This roof closes a toy tank's turret, 100,000 a year; measured from the turret's front edge and the top of the light band it stands on, the outline is 27.5 mm to each side at 0, 34 at 76.2 and 22 at 88.7, and 2 mm self-tapping screws come up through 4.9 mm sockets, 3.3 up, at (23.2, ±17.5) and (64.2, ±21). A trim block sits 11.4 up with 2.5 mm pegs at 11.2 and 21.2, and a raised cover 10.9 up with 2 mm pegs at (66.2, ±9.6); a 9.6 mm filler neck at 56.8, 4.3 mm bosses at (37.2, ±7) and a 6 mm vent at (47.7, 6) need ways through, and the filler plug's 4.2 mm barbed stud, pushed down into the raised cover at 39, needs room below it. Behind, 5.8 up, a roller bracket with its screw at 77.8 and pegs 5 mm either side carries the 4.3 N tank when it rolls over, and side rails hook under the lower edge with pegs 2 wide and 1.25 high, 13.3 either side of 53.

Nearly everything here mates from above or below, so I make it one ABS moulding that draws straight up, parted at its lower edge. The wall follows the light band for 1.6 mm, then leans in to the roof, which gives it ample draft.

Walls are 1.5 mm. The roof is full height under the trim block and sunk by 0.5 mm round it, which sets the raised cover's foot at 10.9 mm and leaves 1.0 mm of plastic there. Four 4.5 mm bosses hang 6.6 mm from the roof to meet the screw posts.

The ways through are loose, because the roof locates none of those parts: 10 mm for the neck, 4.6 for the bosses and 7 for the vent. A 6 mm hole leaves room below the plug's stud.

At the rear a shelf is cut down into the slope, so that the roller's bracket stands on a level 1.5 mm floor. The rails' notches are 1.3 mm high and open at the lower edge, so they need no slides.

The part in CadQuery (millimetres):

```python
"""Turret top, drawn in its place on the tank: the turret's front edge is at x = 19.8 and the top of the light band at z = 62.7."""

from math import atan2, hypot, radians, tan
import cadquery as cq

SIDES = (-1, 1)
WALL, DRAFT, CORE_DRAFT, PLAY = 1.5, 1.0, 0.6, 0.2
PILOT = 1.55
SCREW_HOLE = 2.3
BOSS = 4.4
BAND_Z = (60, 62.7)
TURRET_SKIRT_Z = 64.3
ROOF_Z = 74.1
ROOF_STEP = 0.5
TURRET = [(19.8, 27.5, 10), (96, 34, 4), (108.5, 22, 4)]
ROOF = [(26.6, 20.7, 5), (88, 26.3, 3), (95, 18.2, 3)]
SHELF_X, SHELF_Z, BRACKET_SCREW_X = 94.6, 68.5, 97.6
HUMP = [(45.4, 9, 3), (48.5, 14, 4), (90.6, 14, 3), (93.4, 10.5, 1.5)]
FILLER_X = 76.6
TETHER_X = 58.8
RAIL_X = 72.8
RAIL_HALF = 14.5
MANTLET_PEGS = (31, 41)
TURRET_SCREWS, TURRET_SCREW_SEAT = [(x, s * y) for x, y in ((43, 17.5), (84, 21)) for s in SIDES], 64.5
TANK_EARS = [(57, -7), (57, 7)]
NECK_D = (9.6, 7)
VENT_PATCH = (6, 0.2)
TANK_VENT = (67.5, 6)


def both(half):
    """The whole outline from its half at +v."""
    return half + [(u, -v, r) for u, v, r in reversed(half)]


def box(u0, u1, v0, v1, radius=0):
    return [(u0, v0, radius), (u1, v0, radius), (u1, v1, radius), (u0, v1, radius)]


def sharp(points):
    return [(u, v, 0) for u, v in points]


def outline(corners, inset=0, z=0):
    """The wire of an outline with rounded corners at height z, drawn in by inset."""
    points = [cq.Vector(u, v, z) for u, v, _ in corners]
    if sum(a.x * b.y - a.y * b.x for a, b in zip(points, points[1:] + points[:1])) < 0:
        return outline(corners[::-1], inset, z)
    bends = []
    for k, point in enumerate(points):
        come, go = (point - points[k - 1]).normalized(), (points[(k + 1) % len(points)] - point).normalized()
        turn = atan2(come.cross(go).z, come.dot(go))
        tip = point + cq.Vector(-come.y - go.y, come.x + go.x, 0) * (inset / (1 + come.dot(go)))
        radius = corners[k][2] and max(corners[k][2] - (inset if turn > 0 else -inset), 0.3)
        reach = radius * tan(abs(turn) / 2)
        middle = tip + (go - come).normalized() * (hypot(radius, reach) - radius)
        bends.append((radius, tip - come * reach, middle, tip + go * reach))
    edges = []
    for (radius, start, middle, end), following in zip(bends, bends[1:] + bends[:1]):
        if radius:
            edges.append(cq.Edge.makeThreePointArc(start, middle, end))
        edges.append(cq.Edge.makeLine(end, following[1]))
    return cq.Wire.assembleEdges(edges)


def tiers(rows):
    """Lofts straight through rows of (outline, height, inset)."""
    wires = [outline(corners, inset, z) for corners, z, inset in rows]
    return cq.Workplane(obj=cq.Solid.makeLoft(wires, True))


def lean(z0, z1, draft=DRAFT):
    return abs(z1 - z0) * tan(radians(draft))


def pad(corners, z0, z1, draft=DRAFT, inset=0):
    """An outline raised from z0 to z1; it narrows toward z1 by the draft."""
    return tiers([(corners, z0, inset), (corners, z1, inset + lean(z0, z1, draft))])


def bosses(places, d, z0, z1, draft=CORE_DRAFT):
    """Round bosses of diameter d at z0, which narrow toward z1 by the draft."""
    way = cq.Vector(0, 0, 1 if z1 > z0 else -1)
    cone = cq.Solid.makeCone(d / 2, d / 2 - lean(z0, z1, draft), abs(z1 - z0), cq.Vector(0, 0, 0), way)
    return (
        cq.Workplane("XY", origin=(0, 0, z0))
        .pushPoints(places)
        .eachpoint(lambda loc: cone.moved(loc), True)
    )


ROOF_IN = ROOF_Z - WALL
FIELD_Z = ROOF_Z - ROOF_STEP
HUMP_PEGS = [(86, side * 9.6) for side in SIDES]


def rail_plane(side):
    """On the turret's skirt, with y pointing out."""
    (x0, y0, _), (x1, y1, _) = TURRET[:2]
    return cq.Plane(
        origin=(RAIL_X, side * (y0 + (y1 - y0) * (RAIL_X - x0) / (x1 - x0)), 0),
        xDir=(side * (x1 - x0), y1 - y0, 0),
        normal=(0, 0, 1),
    )


def top_body(w):
    """The turret top's outside (w = 0) or its room (w = 1)."""
    wall = w * WALL
    body = tiers([
        (both(TURRET), BAND_Z[1], wall),
        (both(TURRET), TURRET_SKIRT_Z - w * 0.6, wall + 0.05),
        (both(ROOF), ROOF_Z - wall, w * 0.8),
    ])
    if not w:
        body = body.faces(">Z").edges().fillet(1.2)
    profile = sharp([(80, SHELF_Z), (101.3, SHELF_Z), (109, 65), (115, 65), (115, 80), (80, 80)])
    side_view = (
        cq.Workplane("XY")
        .add(outline(profile, -wall))
        .toPending()
        .extrude(30, both=True)
        .rotate((0, 0, 0), (1, 0, 0), 90)
    )
    shelf = pad(both([(SHELF_X - 0.8, 12, 1.5), (112, 18.5, 0)]), 76, 64, 8, -wall).intersect(side_view)
    return body.cut(shelf)


RAIL_PEGS = [box(side * (RAIL_HALF - 1.2) - 1, side * (RAIL_HALF - 1.2) + 1, -2.4, 1) for side in SIDES]

top = top_body(0).cut(top_body(1))

# The sunk field of the roof, and the spine that carries the mantlet
top = (
    top
    .cut(pad(both(ROOF[:2] + [(95.5, 18.2, 3)]), ROOF_Z + 0.1, FIELD_Z, 20, 2.2))
    .cut(pad(box(HUMP[2][0], SHELF_X + 2, -HUMP[3][1] - 1.1, HUMP[3][1] + 1.1), ROOF_Z + 0.1, FIELD_Z, 20))
    .union(pad(box(27, HUMP[0][0] - PLAY, -8.6, 8.6), FIELD_Z, ROOF_Z, 20))
)

# Screw bosses and the holes for pegs, neck, vent and screws
top = (
    top
    .union(bosses(TURRET_SCREWS, BOSS + 0.1, ROOF_IN, TURRET_SCREW_SEAT + WALL))
    .cut(bosses(TURRET_SCREWS, PILOT + 0.05, TURRET_SCREW_SEAT + WALL, ROOF_IN - 0.5))
)
roof_holes = (
    cq.Workplane("XY", origin=(0, 0, ROOF_IN))
    .pushPoints([(x, 0) for x in MANTLET_PEGS]).circle(2.6 / 2)
    .pushPoints(HUMP_PEGS).circle(2.2 / 2)
    .pushPoints(TANK_EARS).circle((BOSS + 0.2) / 2)
    .pushPoints([(FILLER_X, 0)]).circle((NECK_D[0] + 0.4) / 2)
    .pushPoints([(TETHER_X, 0)]).circle(6 / 2)
    .pushPoints([TANK_VENT]).circle((VENT_PATCH[0] + 1) / 2)
    .extrude(WALL)
)
shelf_holes = (
    cq.Workplane("XY", origin=(0, 0, SHELF_Z - WALL))
    .pushPoints([(BRACKET_SCREW_X, 0)]).circle(SCREW_HOLE / 2)
    .pushPoints([(BRACKET_SCREW_X, side * 5) for side in SIDES]).circle(1.9 / 2)
    .extrude(WALL)
)
top = (
    top
    .cut(roof_holes)
    .cut(bosses(HUMP_PEGS, 2.2 + 2 * 0.3, FIELD_Z, FIELD_Z - 0.35, 45))
    .cut(shelf_holes)
)
for side in SIDES:
    for peg in RAIL_PEGS:
        notch = pad(peg, BAND_Z[1], BAND_Z[1] + 1.3, inset=-0.1)
        top = top.cut(cq.Workplane(obj=notch.val().moved(rail_plane(side).location)))

result = top
```
